A tracked robot carries its battery low in a welded steel hull. This part locates the battery so that it can't slide.

- Battery: 400 × 330 × 205 mm, 36 kg, edges chamfered 3 mm. Sockets on its sides begin 100 mm above its underside.
- Datum: the centre of the battery's footprint, on top of two steel rails. The rails are 40 mm wide and 430 long, run across the hull, and lie 100 mm ahead of and behind the datum.
- Two hold-down straps pass over the battery above the rails. Their inner faces stand 168.5 mm to each side of the datum.
- The battery's underside may lie at most 3 mm above the rails.
- Bulkheads leave 235 mm ahead of and behind the datum.
- Load: the battery's own weight sideways, 353 N, in a jolt.
- Dry, closed hull. 50 a year.

The battery needs a shallow box with almost no floor height, so I bend one from 2 mm S235 sheet, which welds straight to the steel rails. Inside it measures 402 × 332 mm, 1 mm clear of the battery all round. Outside it is 336 mm across, which leaves 0.5 mm to each strap.

The lips are 40 mm high, well below the sockets. If the whole 353 N pushes on the top edge of an end lip 312 mm long, the bend sees 353 × 38 / 208 = 65 MPa, far below yield. The four corners are left open, so the blank is a plain cross that needs no corner welds. The inside bend radius of 2 mm clears the battery's 3 mm chamfer, so the battery sits flat on the floor.

The model, in build123d:

```python
"""Battery tray."""

import math
from build123d import *

BATTERY = (400, 330, 205)
SHEET_T = 2
BATTERY_LIP = 40


def rounded(corners):
    """A polygon of corners (x, y) or (x, y, radius)."""
    points, runs = [Vector(c[0], c[1]) for c in corners], []
    for k, corner in enumerate(corners):
        p = points[k]
        if len(corner) == 2:
            runs.append((p,))
            continue
        a, b = (points[k - 1] - p).normalized(), (points[(k + 1) % len(points)] - p).normalized()
        half, r = math.acos(a.dot(b)) / 2, corner[2]
        runs.append((p + a * (r / math.tan(half)), p + (a + b).normalized() * (r / math.sin(half) - r), p + b * (r / math.tan(half))))
    edges = []
    for run, following in zip(runs, runs[1:] + runs[:1]):
        edges += [Edge.make_three_point_arc(*run)] if len(run) == 3 else []
        edges.append(Edge.make_line(run[-1], following[0]))
    face = Face(Wire(edges))
    return face if face.normal_at().Z > 0 else -face


def folded(line, t, r):
    """The edge of a bent sheet: it lies to the left of the line, with bends of inside radius r."""
    points = [Vector(p) for p in line]
    ways = [(b - a).normalized() for a, b in zip(points, points[1:])]
    lefts = [Vector(-w.Y, w.X) for w in ways]
    near, far = [line[0]], [tuple(points[0] + lefts[0] * t)[:2]]
    for p, a, b in zip(points[1:-1], lefts, lefts[1:]):
        q, inward = p + (a + b) * (t / (1 + a.dot(b))), a.cross(b).Z > 0
        near.append((p.X, p.Y, r + t * inward))
        far.append((q.X, q.Y, r + t * (not inward)))
    return rounded(near + [line[-1], tuple(points[-1] + lefts[-1] * t)[:2]] + far[::-1])


x, y = BATTERY[0] / 2 + 3, BATTERY[1] / 2 + 3
with BuildPart() as tray:
    extrude(Plane.XZ * folded([(-x, BATTERY_LIP), (-x, 0), (x, 0), (x, BATTERY_LIP)], SHEET_T, SHEET_T), y - 12, both=True)
    extrude(Plane.YZ * folded([(-y, BATTERY_LIP), (-y, 0), (y, 0), (y, BATTERY_LIP)], SHEET_T, SHEET_T), x - 12, both=True)

result = tray.part
```
